Each side of a machine has a swing-out support arm that turns on a 20 mm pin between two of these parts, one above the arm and one below.

From the pin's axis:
- The mounting wall is 6 mm steel plate, its face 51 mm away and square to the part. Openings can be cut in it.
- An index plunger with an M16 × 1.5 thread, 10 mm long, screws into the upper part 45 mm from the pin, on the side away from the wall.
- The arm and its index plate fill the 64 mm between the two parts.

With the arm out, its roller may carry 400 kg at 422 mm from the pin. The pair takes this as a couple over 74 mm: about 21 kN on each pin hole, parallel to the wall. The arm also pushes the upper part along the pin with 3.7 kN.

Four a machine, 400 a year; one shape for all positions.

The 21 kN pulls sideways, so the lug is a short cantilever from the wall in its own plane. I make it wide at the root: 76 mm of 10 mm S355 gives 9,627 mm³, and 21,000 × 51 / 9,627 = 111 MPa. The push along the pin adds 3,700 × 51 / 1,267 = 149 MPa in an upper lug, about 260 in all. An 8 mm plate would yield.

Past the pin the load is small, so the plate narrows to a rounded tip 66 mm out. That keeps about 15 mm of metal to each side of the plunger's hole.

A tab 40 mm long and 5 mm deep on the root drops into a slot in the wall and holds the lug at its place and angle for welding. The outline is symmetrical and the plunger's hole is in every lug, though only the upper ones use it. One laser-cut part then fits above, below, left and right.

CAD program (CadQuery, mm):

```python
"""Stabiliser lug."""

import cadquery as cq

LINK_PIN = 20
TENON = (40, 5)
BULKHEAD_X = 1041
HEAVY = 10
OUTRIGGER_AT = (990, 345, 178)
INDEX_R = 45  # from a pivot to its index plunger
LUG_BACK = BULKHEAD_X - OUTRIGGER_AT[0]
STABILISER_LUG = [(LUG_BACK, 38), (0, 38), (-66, 18)]


def both_sides(half):
    """A symmetric outline from its one half."""
    return half + [(x, -y) for x, y in half[::-1]]


lug = (
    cq.Workplane("XY")
    .polyline(both_sides(STABILISER_LUG))
    .close()
    .extrude(HEAVY)
)
lug = lug.edges("|Z").edges(">>X[1]").fillet(30)
lug = lug.edges("|Z").edges("<X").fillet(15)

tenon = (
    cq.Workplane("XY")
    .box(TENON[1], TENON[0], HEAVY, centered=(False, True, False))
    .translate((LUG_BACK, 0, 0))
)

result = (
    lug.union(tenon)
    .faces(">Z")
    .workplane(origin=(0, 0, 0))
    .hole(LINK_PIN)
    .pushPoints([(-INDEX_R, 0)])
    .hole(16)
)
```
